We want an open holder on the right wall of a bench pump's case for its suction accessories. These are an eight-channel head, 80 x 74 x 31 mm, and two slim adaptors up to 9.3 mm thick and 85 long, which may stick out. A 6.8 mm lead must be able to hang out at the front end. Allow 10 N of contents.

The wall is upright, and flat for 170 mm. It takes M4 screws from outside in two rows, 108 and 187 mm above the bench. Each row has three, in the wall's middle and 61 mm in front of and behind it.

Stay between 75 and 290 mm above the bench, and within 60 mm of the wall. The holder touches no live part. It gets wiped with ethanol. Make 1,500 a year.

The thickest accessory is 31 mm. The pocket is 35 mm wide inside at the rim and about 33 at the floor, because its walls lean 0.6° to leave the mould. At 157 mm long, it takes the head with the adaptors beside it.

It is injection moulded in plain ABS with 2.5 mm walls. It touches no live part, so a flame-retardant grade isn't needed.

The screws set the heights. The upper three sit inside the pocket, 68 mm above its underside. The back wall is 78 mm high, but the outer one only 64, so screw and key pass straight over it. The lower three go through a tab that hangs 18 mm below the floor, where they are free to reach.

The lead lies in a slot in the front end, 9 mm wide near its bottom and open at the top. A notch lowers the middle of the outer wall to 55 mm.

The part in CadQuery (millimetres):

```python
"""Caddy.

z = 0 is the pocket's underside, 119 mm above the bench. x runs outward from the case's wall, y to the rear from the wall's middle.
"""

from math import radians, tan
import cadquery as cq

DRAFT = 0.6
CADDY_L = 162
CADDY_OUT = 40
CADDY_H = 78
CADDY_LOW = 64
CADDY_TAB = 18
CADDY_WALL = 2.5
CADDY_SLOT = [(6.2, CADDY_H), (7.5, CADDY_LOW - 10), (16.5, CADDY_LOW - 10), (17.8, CADDY_H)]  # for the lead
CADDY_NOTCH = [(-32, CADDY_LOW + 2), (-21, CADDY_LOW - 9), (21, CADDY_LOW - 9), (32, CADDY_LOW + 2)]
CADDY_HOLES = [(y, z) for z in (68, -11) for y in (-61, 0, 61)]
LEAN = tan(radians(DRAFT))


def caddy_back(z):
    """Thickness of the caddy's drafted back at that height."""
    return CADDY_WALL + LEAN * (CADDY_H - z if z > 0 else CADDY_TAB + z)


def down_from(z):
    """A workplane at that height, facing down."""
    return cq.Workplane(cq.Plane(origin=(0, 0, z), xDir=(1, 0, 0), normal=(0, 0, -1)))


def oblong(w, h, x):
    return cq.Sketch().push([(x, 0)]).rect(w, h).reset()


def notch(points):
    """An open-topped outline with its two lower corners rounded."""
    return cq.Sketch().polygon([*points, points[0]]).vertices("<Y").fillet(4)


def caddy_form():
    return (
        down_from(CADDY_H)
        .placeSketch(oblong(CADDY_OUT + 10, CADDY_L, CADDY_OUT / 2 - 5).vertices(">X").fillet(5))
        .extrude(CADDY_H, taper=DRAFT)
        .faces("<Z")
        .edges()
        .fillet(3)
    )


pocket = (
    down_from(CADDY_H)
    .placeSketch(
        oblong(CADDY_OUT - 2 * CADDY_WALL, CADDY_L - 2 * CADDY_WALL, CADDY_OUT / 2).vertices().fillet(2.5)
    )
    .extrude(CADDY_H - CADDY_WALL, taper=DRAFT)
    .faces("<Z")
    .edges()
    .fillet(CADDY_WALL / 2)
)

tab = down_from(0).rect(2 * caddy_back(0), CADDY_L - 20).extrude(CADDY_TAB, taper=DRAFT)

behind = cq.Workplane("XY").box(20, 2 * CADDY_L, 4 * CADDY_H).translate((-10, 0, 0))

slope = (
    cq.Workplane("XZ")
    .polyline([(4, CADDY_H), (CADDY_OUT - 3, CADDY_LOW), (CADDY_OUT, CADDY_LOW), (CADDY_OUT, CADDY_H)])
    .close()
    .extrude(CADDY_L, both=True)
)

result = (
    caddy_form()
    .cut(pocket)
    .union(tab)
    # the root of the tab
    .edges(cq.selectors.BoxSelector((-4, -CADDY_L / 2 + 8, -0.1), (4, CADDY_L / 2 - 8, 0.1)))
    .fillet(CADDY_WALL / 2)
    .cut(behind)
    .cut(slope)
    .cut(cq.Workplane("XZ").placeSketch(notch(CADDY_SLOT)).extrude(CADDY_L))
    .cut(cq.Workplane("YZ", origin=(CADDY_OUT / 2, 0, 0)).placeSketch(notch(CADDY_NOTCH)).extrude(CADDY_OUT / 2))
    .cut(cq.Workplane("YZ").pushPoints(CADDY_HOLES).circle(4.5 / 2).extrude(4))
)
```
